Background: a small servo drives a screw through a toothed belt. It hangs on one side of a plate and slides to tension the belt; this part holds it from the other side. Measured from the servo's axis, in mm.

Requirements
- Sits in a pocket of the plate: 52 along the sliding direction, 42.2 across, 7.5 deep, corner radius 5. The floor is 4 thick and slotted for ±2 of travel.
- Four M3 x 20 screws on a 45 circle at 45° go through part, floor and the servo's 6.3 flange into nuts 1.8 thick
- The pulley is on the shaft already: flange 27, hub 20
- An M3 screw from the plate's edge, along the sliding direction, 3.5 above the pocket's floor, pulls the servo to tension the belt
- The belt loads the shaft with up to 170 N
- The belt runs just above the pocket; nothing may stand out of it but screw heads
- 500 a year

Four loose washers would hold the servo, but they couldn't pull it. One slide does both. It is a block of 6061-T6, 44 x 42 x 7 mm, milled from plate.

Across the pocket it has 0.2 mm of play in all, so it guides the servo straight as the belt tightens. Lengthways it has 4 mm at each end, more than the 2 mm that the slots allow. At 7 mm thick it stays 0.5 mm below the plate's face, and the screw stack comes to 7 + 4 + 6.3 + 1.8 = 19.1 mm, right for M3 x 20.

The bore is 28.5 mm, so the slide passes over the pulley's 27 mm flange. What is left at the end, 7.75 mm, takes the thread of the tension screw at mid-thickness.

Once the belt is tight, friction holds it. Four M3 screws at about 1.5 kN each and a friction of 0.15 give 900 N against 170 N.

The part in build123d (millimetres):

```python
"""Motor clamp. y = 0 lies in the belt plate's pocket, on the servo's axis."""

import math
from collections import namedtuple
from build123d import *

UP = (0, 0, 1)
AHEAD = (0, 1, 0)
BACK = (0, -1, 0)
RIGHT = (1, 0, 0)
SIDES = (-1, 1)
UNDER_PLANE = (Align.CENTER, Align.CENTER, Align.MAX)
CLEAR = {3: 3.4, 4: 4.5, 5: 5.5}
Servo = namedtuple("Servo", "frame length pilot pcd shaft reach")
Y_SERVO = Servo(38, 92, 30, 45, 8, 25)
CLAMP_L = 44
CLAMP_W = 42
CLAMP_T = 7
CLAMP_R = 5
CLAMP_BORE = 28.5


def facing(point, out=UP):
    """A place on a face; its z points out of the metal."""
    return Plane(point, z_dir=out).location


def mouths(points, out=UP):
    return Locations(*[facing(p, out) for p in points])


def across(points, y):
    """Points (x, z) of a section, on the face at y."""
    return [(x, y, z) for x, z in points]


def hole(d, depth):
    Cylinder(d / 2, depth, align=UNDER_PLANE, mode=Mode.SUBTRACT)


def bolt_circle(servo):
    half = servo.pcd / 2 * math.cos(math.radians(45))
    return [(a * half, b * half) for a in SIDES for b in SIDES]


def rounded_box(middle, length, width, radius):
    with BuildSketch() as outline:
        with Locations(middle):
            RectangleRounded(length, width, radius)
    return outline.sketch


def clamp_outline():
    return rounded_box((0, 0), CLAMP_L, CLAMP_W, CLAMP_R)


with BuildPart() as clamp:
    extrude(Plane.XZ * clamp_outline(), CLAMP_T, dir=BACK)
    with mouths([(0, 0, 0)], AHEAD):
        hole(CLAMP_BORE, CLAMP_T)
    with mouths(across(bolt_circle(Y_SERVO), 0), AHEAD):
        hole(CLEAR[3], CLAMP_T)
    with mouths([(CLAMP_L / 2, -CLAMP_T / 2, 0)], RIGHT):
        hole(3, CLAMP_L / 2)

result = clamp.part
```
